Along each side of a machine cabin a rail is needed under the doors, welded in between two end posts 3107.3 mm apart and 50.8 mm deep. Measured from its front end, short posts support it from below at 992.7, 1655.7 and 2318.7 mm; their tops lie 76.2 mm under the rail's top face. A roof post stands on it at 1005.7 mm. Two door switches are fixed to the cabin side with 4.2 mm tapping screws, at 702.7, 742.7, 1302.7 and 1342.7 mm, 38.1 mm below the top. The doors close onto pads on the top face, and a person may lean on it with 1 kN anywhere. Left and right sides together take 20 a year.

A rectangular steel tube 50.8 x 76.2 mm fills the space between the doors and the short posts and lies flush with the end posts. S235 is chosen because the whole side frame is welded.

The longest free span is the front one, about 967 mm. Treated as simply supported, 1 kN in its middle gives 242 N m. With 2 mm walls the section modulus is 10.4 cm³, so the stress is 23 MPa. A thicker wall would add only mass.

The tube is sawn square to 3107.3 mm, then four 3.3 mm pilot holes are drilled in a jig through one wall for the switch screws. They sit at half height. Rolled over about its length, the same piece therefore fits the opposite side with its holes still facing inward, and no left and right versions are needed.

CAD program (CadQuery, mm):

```python
"""Sill, drawn about its middle: its front end lies at x = -1553.65, its top face at z = 38.1, and +y points into the cabin.

DOOR_SWITCH_X is measured from the cabin's front, 27.3 before the sill's front end.
"""

import cadquery as cq

SHEET = 1.9
INCH = 25.4
TUBE = INCH
POST = 2 * INCH
WALL = 2
PILOT = 3.3
CABIN_LENGTH = 3160
FRONT_X = SHEET + TUBE / 2
REAR_X = CABIN_LENGTH - TUBE / 2
SIDE_LENGTH, SIDE_X = REAR_X - FRONT_X - TUBE, (FRONT_X + REAR_X) / 2
SILL = 3 * INCH
DOOR_SWITCH_X, DOOR_SWITCH_HOLES = (750, 1350), (-20, 20)


def tube(length, width=TUBE, height=TUBE, wall=WALL):
    """Rectangular tube along x."""
    outside = cq.Workplane("XY").box(length, width, height).edges("|X").fillet(1.5 * wall)
    inside = cq.Workplane("XY").box(length, width - 2 * wall, height - 2 * wall).edges("|X").fillet(0.5 * wall)
    return outside.cut(inside)


switch_holes = (
    cq.Workplane("XZ", origin=(0, POST / 2, 0))
    .pushPoints([(x + step - SIDE_X, 0) for x in DOOR_SWITCH_X for step in DOOR_SWITCH_HOLES])
    .circle(PILOT / 2)
    .extrude(WALL)
)

result = tube(SIDE_LENGTH, POST, SILL).cut(switch_holes)
```
